- Holds an upright guard post at the end of a drone's arm, to keep walls and floor off the blades.
- The post is a tube 20 mm across; its capped top is 166 mm above the arm's centreline.
- The arm is 20 mm square, and its last 26 mm are free for this part, with the post in the middle.
- From below comes a matching clamp half with 3.3 mm holes, 14.5 mm either side of the arm's centreline.
- The blades sweep to within 27 mm of the post's axis.
- Worst load: the aircraft leans with its full weight, 25 N, sideways on one post's top.
- Eight a year.

A sideways push at the top acts on a long lever, so the post needs a deep socket. It enters by 29 mm and stops 6 mm above the arm. At the socket's floor the moment is 25 N × 150 mm = 3.75 N m, which puts about 4 MPa on the 2.8 mm wall. That is low enough to act across printed layers.

Below the socket a cone spreads out to the ears, where two M3 inserts take the clamp's bolts. The lower faces stay 1 mm above the arm's centreline, so that the bolts grip the tube. The socket is 26 mm across, which keeps it 14 mm from the blades' sweep.

The post is glued in. A 2.5 mm side hole lets the adhesive be injected once the tube is seated, so it isn't scraped off on the way in.

PETG is tough enough for knocks. The part prints upside down on the socket's rim.

CAD program (FreeCAD, mm):

```python
"""Post fitting."""

import FreeCAD as App
import Part
from FreeCAD import Vector

SLIP = 0.15                         # on each side of what goes into a printed socket
SPLIT = 1                           # half the gap between two clamp halves
INSERT_D = 4
INSERT_HOLE = 8
LEAD_IN = 0.4
TUBE = 20
PLATE_GAP = 30
ROOT_BOLT_Y = 14.5
FITTING_LENGTH = 26
FITTING_EAR_Y = 21
POST_D = 20
POST_Z = 16
POST_SOCKET_D = 26
POST_SOCKET_TOP = 45


def span(half):
    return (-half, half)


def boss(d, start, end):
    """A cylinder from one point to another."""
    run = Vector(*end) - Vector(*start)
    return Part.makeCylinder(d / 2, run.Length, Vector(*start), run)


def seat(d, mouth, floor):
    """A bore with a lead-in at its mouth."""
    run = Vector(*floor) - Vector(*mouth)
    lead_in = Part.makeCone(d / 2 + LEAD_IN, d / 2, LEAD_IN, Vector(*mouth), run)
    return boss(d, mouth, floor).fuse(lead_in)


def outline(points):
    """A polygon face through 3D points."""
    return Part.Face(Part.makePolygon([*points, points[0]]))


def both_sides(points):
    """Half an outline, completed by its mirror image in the x axis."""
    return [*points, *((x, -y) for x, y in reversed(points) if y)]


CLAMP_H = PLATE_GAP / 2


def tube_room(x):
    """The seat of a square tube that runs along x, with a lead-in on each side of the split."""
    side, mouth = TUBE / 2 + SLIP, 2 * LEAD_IN
    half = [(TUBE / 2, side), (SPLIT + mouth, side), (SPLIT, side + mouth), (-SPLIT, side + mouth), (-SPLIT - mouth, side), (-TUBE / 2, side)]
    profile = outline([Vector(x[0], y, z) for z, y in both_sides(half)])
    return profile.extrude(Vector(x[1] - x[0], 0, 0))


GLUE_HOLE_Z = POST_SOCKET_TOP - 12

half = FITTING_LENGTH / 2
plan = both_sides([(half, ROOT_BOLT_Y), (6, FITTING_EAR_Y), (-6, FITTING_EAR_Y), (-half, ROOT_BOLT_Y)])
fitting = outline([Vector(x, y, SPLIT) for x, y in plan]).extrude(Vector(0, 0, CLAMP_H - SPLIT))
cone = Part.makeCone(FITTING_EAR_Y, POST_SOCKET_D / 2, 10, Vector(0, 0, CLAMP_H))
fitting = fitting.fuse(cone).removeSplitter()
envelope = outline([Vector(x, y, 0) for x, y in plan]).extrude(Vector(0, 0, POST_SOCKET_TOP))
fitting = fitting.common(envelope).removeSplitter()
fitting = fitting.fuse(boss(POST_SOCKET_D - SLIP, (0, 0, CLAMP_H), (0, 0, POST_SOCKET_TOP))).removeSplitter()
fitting = fitting.cut(tube_room(span(half)))
fitting = fitting.cut(seat(POST_D + 2 * SLIP, (0, 0, POST_SOCKET_TOP), (0, 0, POST_Z)))
fitting = fitting.cut(boss(2.5, (0, 0, GLUE_HOLE_Z), (0, POST_SOCKET_D, GLUE_HOLE_Z)))         # the adhesive is injected here
for y in span(ROOT_BOLT_Y):
    fitting = fitting.cut(boss(INSERT_D, (0, y, SPLIT), (0, y, SPLIT + INSERT_HOLE)))

result = fitting.removeSplitter()
Part.show(result)
```
